Electricians bolt busbars to a circuit breaker from the front, and can't reach the two M10 nuts behind each terminal, so a block there must keep the nuts in place and stop them turning. The terminal bar's rear face lies 20 mm in front of an earthed steel mounting plate; the bolts stand 25 mm apart and end 8 mm from the plate, and the nuts are 16 mm across flats and 8.4 mm high. Measured from the line through the bolts, the case's pocket is at least 53.6 mm wide and runs from 14 mm outward, where it is open, to 12.3 mm inward, followed by a recess 30.4 mm wide and 3 mm deep that ends at 15 mm and that the bar covers; bar and bolts are live at 690 V and reach 120 °C, and 60,000 blocks are needed a year.

This block has to hold two nuts against turning, and to keep live bolt ends from an earthed plate. I press it in glass-filled polyester (BMC), which insulates and doesn't soften at 120 °C.

Each nut lies in a hexagon 16.4 mm across flats, 0.4 mm more than the nut, and 8.6 mm deep. The nut is therefore 0.2 mm below the face, and the bolt draws it against the copper; the block takes only the tightening torque. At least 3 mm of wall is left round each hexagon.

Behind the nuts, bores of 13 mm give the bolts' ends room. They stop 3 mm short of the rear face, so a closed floor stands between bolt and plate.

The pocket is open at its outer end. A tongue 30 mm wide and 3 mm thick reaches into the recess, where the terminal bar traps it, so the block can't move forward or back.

The tongue alone doesn't keep the block from sliding outward: it is straight and reaches only 2.5 mm into the recess. At the lower terminals the pocket opens downward, and with both bolts out the block would drop out with its nuts. So a peg 4 mm in diameter and 2 mm high stands on its front face, midway between the bolts and 5 mm outward of their line. I ask the designer of the terminal bars for a blind hole 5 mm in diameter and 3 mm deep in each bar's rear face to take it; without the hole the bar can't seat. The peg lets the block slide outward by only 0.5 mm, which leaves 2 mm of the tongue in the recess, and no screw is needed.

CAD program (CadQuery, mm):

```python
"""Nut holder. Black block behind a main terminal that keeps its two M10 nuts; the origin is between them, on the rear face."""

import math

import cadquery as cq

DRAFT = 0.5
GAP = 0.2  # play between mouldings
POCKET_H = 26
BAR_Y = -20
BOLT_X = (-12.5, 12.5)
BOLT_IN = 14
HOLDER_W, HOLDER_TOP = 52.6, 1
TONGUE_W, TONGUE_T = 30, 3  # of a nut holder, trapped under its bar
PEG_D, PEG_H, PEG_Z = 4, 2, 5  # stops it sliding outward, in a hole 5 wide and 3 deep in the bar


def facing(y):
    """The plane at y that draws towards +y, with z up."""
    return cq.Workplane(cq.Plane(origin=(0, y, 0), xDir=(-1, 0, 0), normal=(0, 1, 0)))


def block(width, depth, zs):
    """A pad that draws along y from the bar."""
    return (
        facing(BAR_Y)
        .center(0, sum(zs) / 2)
        .rect(width, zs[1] - zs[0])
        .extrude(depth, taper=DRAFT)
    )


nuts = [(x, 0) for x in BOLT_X]

holder = block(HOLDER_W, -BAR_Y, (BOLT_IN - POCKET_H + 0.6, BOLT_IN - HOLDER_TOP))
holder = holder.union(
    block(TONGUE_W, TONGUE_T, (BOLT_IN - POCKET_H - TONGUE_T + GAP, BOLT_IN - POCKET_H + 1))
)
holder = holder.cut(
    facing(BAR_Y)
    .pushPoints(nuts)
    .polygon(6, 16.4 / math.cos(math.radians(30)))
    .extrude(8.6, taper=DRAFT)
)  # ISO 4032 M10
holder = holder.cut(
    facing(BAR_Y).pushPoints(nuts).circle(13 / 2).extrude(-3 - BAR_Y, taper=DRAFT)
)
holder = holder.union(
    cq.Workplane("XZ", origin=(0, BAR_Y, PEG_Z))
    .circle(PEG_D / 2)
    .extrude(PEG_H, taper=DRAFT)
)  # this plane draws towards -y, into the bar

result = holder
```
